A floor-standing wafer dryer of up to 100 kg has an open frame without bracing at its front and left. This part is the upright at the rear left corner. Heights are from the underside of the floor tray, other sizes from the corner's outer faces.

- The 6 mm tray lies at height 0. Its square corner reaches to 4 mm from both outer faces.
- Two top rails, upper faces at 684 mm, and two 30 mm high tray rims meet the upright from the front and the right. Their ends stop 25 mm from the corner.
- A 2 mm rear panel lies on the rear face, held by M4 x 6 screws 12.5 mm from the left face at heights 18, 336 and 654 mm.
- A cable clip inside the left face takes an M4 screw 18 mm from the rear face, at 472 mm.
- Four uprights share a sideways push of 200 N at the top.
- Alcohol and glycol may splash it.
- Forty a year.

The tray's corner has to sit inside this upright, which rules out a closed tube. I use 25 x 25 x 4 mm equal angle in S235. Its legs wrap the tray's corner, and their edges give rails and rims a square end to be welded to. Rolled angle has a root radius of about 3.5 mm, though, and the tray's square corner would stop about 1 mm short of each leg. I therefore ask the tray's designer to cut that corner off 4 mm at 45 degrees, which clears the radius by 0.5 mm along each leg. The model below shows only the upright, with its root radius.

The push decides the strength, not the weight. Each upright takes 50 N and is held at both ends, so it sees 50 x 684 / 2 = 17,100 N mm. On a section modulus of about 600 mm³ that is 29 MPa, far below the 235 MPa yield. Half the machine's weight on one post adds only 490 N / 171 mm² = 2.9 MPa beside a screw hole.

The post is sawn to 684 mm and drilled, with no tooling to pay for at 40 a year. Three M4 threads in the rear leg take the panel and one in the side leg takes the clip. A 6 mm screw through the 2 mm panel fills the 4 mm wall, so no nuts are needed behind it. Powder coating keeps rust off where liquid splashes.

The part in build123d (millimetres):

```python
"""Rear left post."""

from build123d import *

UP = (0, 0, 1)
FRONT = (0, -1, 0)
ORIGIN = (0, 0, 0)


def at(origin, z=UP, x=None):
    """The place of a piece whose own z and x point along z and x."""
    return Location(Plane(origin, x_dir=x, z_dir=z))


FRAME_FRONT = -357
FRAME_REAR = 368
FRAME_TOP = 812
TRAY_Z = 128
POST = 25
FRAME_WALL = 4
ROOT = 3.5  # radius inside the rolled angle; the tray's corner must be cut off to clear it
REAR_SCREW_Z = (146, 464, 782)
CABLE_CLIP_Y = 350
CABLE_CLIP_Z = 600


def rod(d, length, start=ORIGIN, along=UP, mode=Mode.ADD):
    with Locations(at(start, along)):
        Cylinder(d / 2, length, align=(Align.CENTER, Align.CENTER, Align.MIN), mode=mode)


def bore(d, depth, start=ORIGIN, along=UP):
    rod(d, depth, start, along, Mode.SUBTRACT)


def holes(d, depth, places, along=UP):
    with Locations(*[at(Vector(start), along) for start in places]):
        Cylinder(d / 2, depth, align=(Align.CENTER, Align.CENTER, Align.MIN), mode=Mode.SUBTRACT)


def angle_section(plane, length, u, v):
    """An equal angle with its heel on the plane's origin and its legs toward u and v."""
    with BuildSketch(plane) as section:
        for width, height in ((POST, FRAME_WALL), (FRAME_WALL, POST)):
            with Locations((u * width / 2, v * height / 2)):
                Rectangle(width, height)
        fillet(section.vertices().sort_by_distance((u * FRAME_WALL, v * FRAME_WALL))[0], ROOT)
    extrude(section.sketch, length)


side = -1
end = 1
side_holes = [(4, CABLE_CLIP_Y, CABLE_CLIP_Z)]

heel = FRAME_REAR if end > 0 else FRAME_FRONT
with BuildPart() as part:
    angle_section(Plane.XY, FRAME_TOP - TRAY_Z, -side, -end)
    for d, y, z in side_holes:
        bore(d, FRAME_WALL, (0, y - heel, z - TRAY_Z), (-side, 0, 0))
    if end > 0:
        holes(4, FRAME_WALL, [(-side * POST / 2, 0, z - TRAY_Z) for z in REAR_SCREW_Z], FRONT)

result = part.part
```
